This part carries the spray pipe and hose inlet between a drone's four legs. Datum: the drone's upright axis, x sideways, the pipe pointing to -y.

The 16 mm legs cross the plate's underside at x = ±174.4, y = ±64, leaning inward by 15.5 degrees as they rise. Beside each leg is a shelf under the plate, with M4 screws at x = ±148, 13 mm either side of the leg's y. On top, three pipe saddles with feet 38 x 14 mm stand at y = 12, -51 and -128, each with M3 screws at x = ±15. The inlet is at (0, -5): a boss 19 mm across and 2.7 mm long stands in the plate, which is clamped there between flat metal faces.

A snagged hose pulls 120 N in any direction, 75 mm below the top. Wet, with detergent. Keep it light. 40 a year.

Everything bolts to one level, so a flat plate is enough. I mill it from 3 mm 6061 sheet, thicker than the boss is long, and anodise it; at 40 a year a press tool would not pay.

The main outline is 334 x 236 mm with 40 mm corners. Its side edges come close to the legs, so a shallow round notch at each lets the leaning tube pass with about 2 mm to spare. The front saddle stands past that outline, so a tongue 54 mm wide at its end runs out to y = -166, flared and blended at 14 mm where it joins.

Five slots take out about 67 g. The weakest section lies across the two 130 mm slots, where 106 mm of width remains: with 120 N at the middle it sees about 32 MPa. A sideways pull is harder on the plate: 120 N x 75 mm = 9,000 N mm, which peaks at the edge of the inlet's hole at 3M/(πrt²) = 3 x 9,000/(π x 9.6 x 3²), about 100 MPa. The sheet must therefore be 6061-T6, which yields at 240 MPa or more; soft 6061 would bend.

The boss gets a 19.2 mm hole. Screw holes are 4.5 and 3.4 mm, to take up the spread of the brackets.

CAD program (build123d, mm):

```python
"""Payload plate."""

import math
from build123d import *

CLEAR = {3: 3.4, 4: 4.5}  # clearance holes for M3 and M4
SKID_X = 243
CAP_D = 31
SKID_Z = CAP_D / 2
LEG_Y = 64
LEG_SPLAY = 15.5
SPLAY = math.radians(LEG_SPLAY)
DECK_TOP, DECK_T, DECK, DECK_CORNER, DECK_TONGUE = 266, 3, (334, 236), 40, (54, -166)  # the payload plate
DECK_LEG_X = SKID_X - (DECK_TOP - DECK_T - SKID_Z) * math.tan(SPLAY)
DECK_SCREW_X, DECK_SCREW_Y, DECK_NOTCH = 148, 13, 20  # a screw on each side of a leg, where a straight driver passes it
DECK_SLOTS = [(s * x, y, l, w) for s in (-1, 1) for x, y, l, w in ((118, 26, 100, 10), (64, -12, 130, 22))] + [(0, 58, 44, 20)]  # x, y, length, width
INLET_Y = -5
ELBOW_BACK = -10
ELBOW_FRONT = 10
COUPLER_L = 29
ELBOW_BOSS, ELBOW_BOSS_PLAY = (19, 2.7), 0.2  # the inlet's boss: its diameter and length, and the play in its hole
SADDLE_W = 14
SADDLE_SCREW_X = 15
SADDLE_ZS = (ELBOW_BACK - SADDLE_W / 2, ELBOW_FRONT + COUPLER_L + SADDLE_W / 2, 123)
DECK_SCREWS = [(s * DECK_SCREW_X, t * LEG_Y + u * DECK_SCREW_Y) for s in (1, -1) for t in (-1, 1) for u in (-1, 1)]
SADDLE_SCREWS = [(s * SADDLE_SCREW_X, INLET_Y - z) for z in SADDLE_ZS for s in (-1, 1)]

with BuildPart() as plate:
    with BuildSketch() as outline:
        RectangleRounded(*DECK, DECK_CORNER)
        width, end = DECK_TONGUE
        Polygon((-width / 2, end), (width / 2, end), (width / 2 + 16, -DECK[1] / 2 + 1), (-width / 2 - 16, -DECK[1] / 2 + 1), align=None)
        fillet(outline.vertices().filter_by(lambda v: abs(v.X) < width), 14)
        with Locations(*[(s * (DECK_LEG_X + DECK_NOTCH / 2 - 1), t * LEG_Y) for s in (-1, 1) for t in (-1, 1)]):
            SlotCenterToCenter(DECK_NOTCH, DECK_NOTCH, mode=Mode.SUBTRACT)
        for x, y, length, w in DECK_SLOTS:
            with Locations((x, y)):
                SlotOverall(length, w, rotation=90, mode=Mode.SUBTRACT)
    extrude(amount=DECK_T)
    with Locations(*DECK_SCREWS):
        Hole(CLEAR[4] / 2)
    with Locations(*SADDLE_SCREWS):
        Hole(CLEAR[3] / 2)
    with Locations((0, INLET_Y)):
        Hole((ELBOW_BOSS[0] + ELBOW_BOSS_PLAY) / 2)

result = plate.part
```
